- Floor of a mining loader's front frame: keeps rock out and ties the frame together under the steering cylinders.
- Datum: centreline, and the front face of this frame's bulkhead.
- Side plates' inner faces 595 mm to each side.
- A 30 mm cross web stands on the floor, its rear face 1,040 mm ahead of the datum. Steering cylinders push on it with up to 371 kN each, horizontally, 362 mm above the floor.
- A valve block stands on top, centred 690 mm ahead. It has four M12 threads, 30 mm deep, at ±100 mm across and ±45 mm lengthwise.
- Water and fines must get out, and a hand must reach in.
- Underside meets loose rock.
- 60 a year.

The bulkhead, side plates and web fix the outline, so what is left to choose is thickness and openings. I use a flat S355 plate, 30 mm thick, welded to each of them. It is the same thickness as the web that stands on it.

In length it runs to 1,085 mm, which is 15 mm past the web's front face. That ledge gives room for a fillet weld on the web's far side.

A 300 mm hole in the middle, 340 mm ahead of the bulkhead, drains the frame and lets an arm in. It leaves 785 mm of plate along the centreline. If one cylinder's 371 kN crossed there in shear, it would be 371,000 / (785 × 30) = 16 MPa, so the hole costs no strength that matters.

Left open, it passes rock of up to 300 mm, which this floor is there to keep out. So the plate has four M12 threads round the hole, at ±124 mm across and lengthwise from its centre, for a cover underneath. I ask the frame's designer for that cover: a 400 mm disc of 10 mm steel, with four 13.5 mm holes to match the threads and seven 40 mm drain holes within the 300 mm. M12 × 30 bolts hold it, and reach 20 mm into the plate. The cover comes off when an arm must go in.

Four 13.5 mm holes take the valve's bolts from below. M12 × 55 bolts reach 25 mm into the block's threads.

The part in OpenSCAD (millimetres):

```openscad
// Front belly. y runs forward from the loader's hitch, so the bulkhead's front face, the brief's datum, is at y = 460. The underside is at z = 0.

$fn = 96;

STEER_WEB_Y = 1500;
STEER_WEB_T = 30;
BELLY_T = 30;
FRONT_BULKHEAD_Y = 400;
SIDE_X = 635;
FRAME_T = 40;
FRONT_BULKHEAD_T = 60;
FRONT_WALL = FRONT_BULKHEAD_Y + FRONT_BULKHEAD_T;
STEER_VALVE_Y = 1150;
CLEARANCE_M12 = 13.5;
eps = 1;

module hole(d) {
    translate([0, 0, -eps])
        cylinder(d = d, h = BELLY_T + 2 * eps);
}

module pattern(centre, du, dv) {
    for (u = [-du, du], v = [-dv, dv])
        translate([centre[0] + u, centre[1] + v, 0])
            children();
}

difference() {
    translate([FRAME_T - SIDE_X, FRONT_WALL, 0])
        cube([2 * (SIDE_X - FRAME_T), STEER_WEB_Y + STEER_WEB_T + 15 - FRONT_WALL, BELLY_T]);

    // drain and hand hole
    translate([0, 800, 0])
        hole(300, $fn = 240);

    // M12 threads for its cover, drawn at their full diameter
    pattern([0, 800], 124, 124)
        hole(12);

    pattern([0, STEER_VALVE_Y], 100, 45)
        hole(CLEARANCE_M12);
}
```
